- Carries an 80 g action camera on top of a drone's nose and lets the pilot tilt it about a cross bolt.
- The camera has the common two-finger foot: it needs a 3 mm tongue in the middle, a 3.2 mm gap on each side, an M5 bolt, and 7.5 mm of room around the bolt's axis.
- Below is a flat plate. Two slots in it, 7.4 mm wide and centred 5.2 mm either side of centre, run from 28 to 46.5 mm forward of the craft's centre. Four M3 screws stand 12.75 mm either side of centre, at 53.6 and 26.2 mm forward of the craft's centre. They allow 3 mm of thickness.
- The plate's front edge is cut back to 50.5 mm forward in the middle for a tilting lens; stay behind it.
- The pilot has one hex key, so the M5 nut (8 mm across flats) must not turn.
- Knock: 50 g, or 39 N, acting 25 mm above the bolt.
- Outdoors, 2,000 a year.

Camera and frame both last longer if the mount gives in a crash, and the prongs must flex to clamp. TPU does both, and moulding suits the shape: two halves, with a side pin for the bolt hole and nut pocket. Upright, the prongs' flat sides would drag in the mould over their 14 mm of height, so each side leans in by 0.5°, or 0.12 mm, toward the tip.

The base is 3 mm thick and follows the plate's front edge. The bolt sits 11 mm above the plate, which leaves 8 mm over the base for the camera's 7.5 mm fingers.

At the root the middle prong is 3 mm, the gaps 3.2 mm and the outer prongs 4 mm. The right one has a hexagonal pocket 1.5 mm deep and 7.7 mm across flats, so the 8 mm nut is pressed in and held, with 2.3 mm of prong behind it. Up at the bolt the lean makes each gap 0.14 mm wider, which the prongs take up as they flex to clamp.

A sideways knock tips the camera with 39 x 33 = 1,290 N mm about the base. Outer prongs 13.4 mm apart share it as 96 N on about 4 x 17.6 mm at the root: 1.4 MPa. The 39 N also bends the prongs sideways over the 8 mm up to the bolt. An outer one takes about 16 N of it, and 16 x 8 = 128 N mm on 17.6 x 4² / 6 = 47 mm³ adds up to 2.7 MPa, so 4.1 MPa in all. Feet with a 1.8 mm radius thicken their outer roots.

The base is the weak spot, because the outer prongs stand over the plate's slots and only the screws hold the lifted side down. It tips about the far slot's outer edge, 21.7 mm from them and 36 mm below the knock, so they take 39 x 36 / 21.7 = 65 N. The front one's share is 29 N, 7.7 mm from the prong: 220 N mm on about 12 x 3 mm, or 12 MPa. TPU breaks above 30 MPa, so the base bows but holds.

CAD program (CadQuery, mm):

```python
"""Camera fork. The nose points to -y, so the right side is at -x; z = 0 is the plate's upper face."""

import math
import cadquery as cq

ARM_Z = 5
ARM_T = 4
PLATE_T, EDGE_BREAK, BAY_H = 2, 0.4, 25
DECK_Z = ARM_Z + ARM_T
BAY_Z = DECK_Z + PLATE_T
TOP_Z = BAY_Z + BAY_H
ROOF_Z = TOP_Z + PLATE_T
POST_X = 12.75
NOSE_Y = -53.6
FRONT_Y = -26.2
M3_CLEAR = 3.2
M5_CLEAR = 5.2
TPU_GRIP = 0.3  # by which a TPU seat is smaller than what it holds
FORK_T, BOLT_Y, BOLT_Z = 3, -38.3, 49
PRONG_MID, PRONG_GAP, PRONG_SIDE = 3, 3.2, 4  # standard three-prong action camera mount
FORK_HALF = PRONG_MID / 2 + PRONG_GAP + PRONG_SIDE
PRONG_ROUND = 0.6
PRONG_DRAFT = 0.5  # degrees on each flat side, to leave the mould; the widths above hold at the base's upper face
NUT_AF, NUT_SINK = 8, 1.6
NUT_SEAT_AF = NUT_AF - TPU_GRIP  # the pocket keeps the nut from turning


def across_y(half):
    """A half outline and its mirror image across the y axis."""
    return [*half, *((-x, y) for x, y in reversed(half))]


def pairs(*ys):
    return [(side * POST_X, y) for y in ys for side in (-1, 1)]


NOSE_EDGE = [(3.5, -50.5), (8.3, -54.5), (10, -57), (14, -57), (16, -55), (16, -48.5), (13.3, -45.5), (13.3, -33), (16, -30.5), (16, -24.5)]


def nut_seat():
    """The hexagon of the nut's pocket, on the right prong's outer face."""
    return cq.Workplane("YZ", origin=(-FORK_HALF, BOLT_Y, BOLT_Z - ROOF_Z)).polygon(6, NUT_SEAT_AF / math.cos(math.pi / 6))


z = BOLT_Z - ROOF_Z
base = (
    cq.Workplane("XY")
    .polyline(across_y([*NOSE_EDGE, (14, -22.6)]))
    .close()
    .extrude(FORK_T)
    .edges("|Z")
    .filter(lambda e: abs(e.Center().x) > 4)
    .fillet(0.8)
    .edges("|Z")
    .filter(lambda e: abs(e.Center().x) < 4)
    .fillet(6)
    .faces(">Z")
    .edges()
    .chamfer(EDGE_BREAK)
)
prong = (
    cq.Workplane("YZ", origin=(0, BOLT_Y, 0))
    .polyline(across_y([(9.1, FORK_T - 1.5), (6.5, z + 2.7), (3.6, z + 6)]))
    .close()
    .extrude(FORK_HALF + 1, both=True)
    .edges("|X")
    .filter(lambda e: e.Center().z > FORK_T)
    .fillet(3)
)

low, high = ((h - FORK_T) * math.tan(math.radians(PRONG_DRAFT)) for h in (0, z + 7))  # how far a side leans in at z = 0 and just over the tip
prongs = cq.Workplane("XY")
for x, width in ((-FORK_HALF, PRONG_SIDE), (-PRONG_MID / 2, PRONG_MID), (FORK_HALF - PRONG_SIDE, PRONG_SIDE)):
    drafted = (
        cq.Workplane("XZ", origin=(0, BOLT_Y, 0))
        .polyline([(x + low, 0), (x + width - low, 0), (x + width - high, z + 7), (x + high, z + 7)])
        .close()
        .extrude(10, both=True)
    )
    prongs = prongs.union(drafted)
prongs = (
    prongs.intersect(prong)
    .edges("not |X")
    .filter(lambda e: e.Center().z > FORK_T)
    .fillet(PRONG_ROUND)
)

foot = (
    cq.Workplane("XZ", origin=(0, BOLT_Y, 0))
    .polyline([
        (FORK_HALF - 1, FORK_T - 1),
        (FORK_HALF + 2.1, FORK_T - 1),
        (FORK_HALF + 2.1, FORK_T),
        (FORK_HALF, FORK_T + 0.1),
        (FORK_HALF - 0.1, FORK_T + 2.4),
        (FORK_HALF - 1, FORK_T + 2.4),
    ])
    .close()
    .extrude(7.7, both=True)
    .edges(cq.selectors.NearestToPointSelector((FORK_HALF, BOLT_Y, FORK_T + 0.1)))
    .fillet(1.8)
)

bolt = cq.Workplane("YZ", origin=(0, BOLT_Y, z)).circle(M5_CLEAR / 2).extrude(FORK_HALF, both=True)
screws = cq.Workplane("XY").pushPoints(pairs(NOSE_Y, FRONT_Y)).circle(M3_CLEAR / 2).extrude(FORK_T)

fork = (
    base.union(prongs)
    .union(foot)
    .union(foot.mirror("YZ"))
    .cut(bolt)
    .cut(nut_seat().extrude(NUT_SINK))
    .cut(screws)
)

result = fork
```
